Needed: 600 a year, five to each machine frame.

Background: the frame of a floor-standing machine has a front and a rear row of members, and these pieces tie the two rows together. Four lie low, under a floor sheet that carries switchgear and pumps. One lies high, under the edge of a table's sheet cover.

- Each fits between two parallel faces, at least 40 mm wide and at least 40 mm high, that look at each other 1070 mm apart. For one of the low ones these are the long sides of two cross members; for the rest they are 40 mm wide.
- Its top must be flat, to carry the floor sheet or a foam seal. The low ones lie level with cross members 40 mm high.
- On the high one, two thin sheets join one side, between 10 and 40 mm below its top.
- Worst load: 300 N spread over the length.
- It must keep the frame square while the machine is rolled over a shop floor.
- All five must be interchangeable and fit either way round.
- Indoor air, occasional resin and solvent.

Five interchangeable pieces that fit either way round call for a plain symmetrical bar with no holes. Square tube of 40 x 40 x 2 mm in S235 matches the width of the narrow faces and the height of the cross members, so it can be welded all round and its top comes level without packing. It is sawn square to 1070 mm, and that length is the only size the shop has to hold.

Under 300 N the tube sags 5·300·1070³/(384·210 000·69 000) = 0.33 mm, and its stress is 300·1070/8/3450 = 12 MPa. The 2 mm wall is therefore chosen for easy welding more than for strength.

A closed section also resists twist, which an angle or a channel of the same size would do poorly when one castor drops into a joint in the floor.

CAD program (build123d, mm):

```python
"""Runner."""

from build123d import *

RIGHT = (1, 0, 0)
BACK = (0, 1, 0)
UP = (0, 0, 1)
CUT = Mode.SUBTRACT
TUBE = 40
TUBE_WALL = 2
TUBE_R = 4
DEPTH = 1150
RUNNER_L = DEPTH - 2 * TUBE


def span(size, centre=0):
    return (centre - size / 2, centre + size / 2)


def rounded(w, h, r, centres=((0, 0),)):
    with BuildSketch() as sketch:
        with Locations(*[c[:2] for c in centres]):
            RectangleRounded(w, h, r)
    return sketch.sketch


def prism(sketch, axis, limits, mode=Mode.ADD):
    """Extrudes a sketch along an axis; it is drawn in (y, z), (x, z) or (x, y)."""
    plane, way = {"x": (Plane.YZ, RIGHT), "y": (Plane.XZ, BACK), "z": (Plane.XY, UP)}[axis]
    extrude(Pos(Vector(way) * min(limits)) * (plane * sketch), abs(limits[1] - limits[0]), dir=way, mode=mode)


def tube(axis, length, h=TUBE, wall=TUBE_WALL):
    prism(rounded(TUBE, h, TUBE_R), axis, span(length))
    prism(rounded(TUBE - 2 * wall, h - 2 * wall, TUBE_R - wall), axis, span(length), CUT)


with BuildPart() as runner:
    tube("y", RUNNER_L)

result = runner.part
```
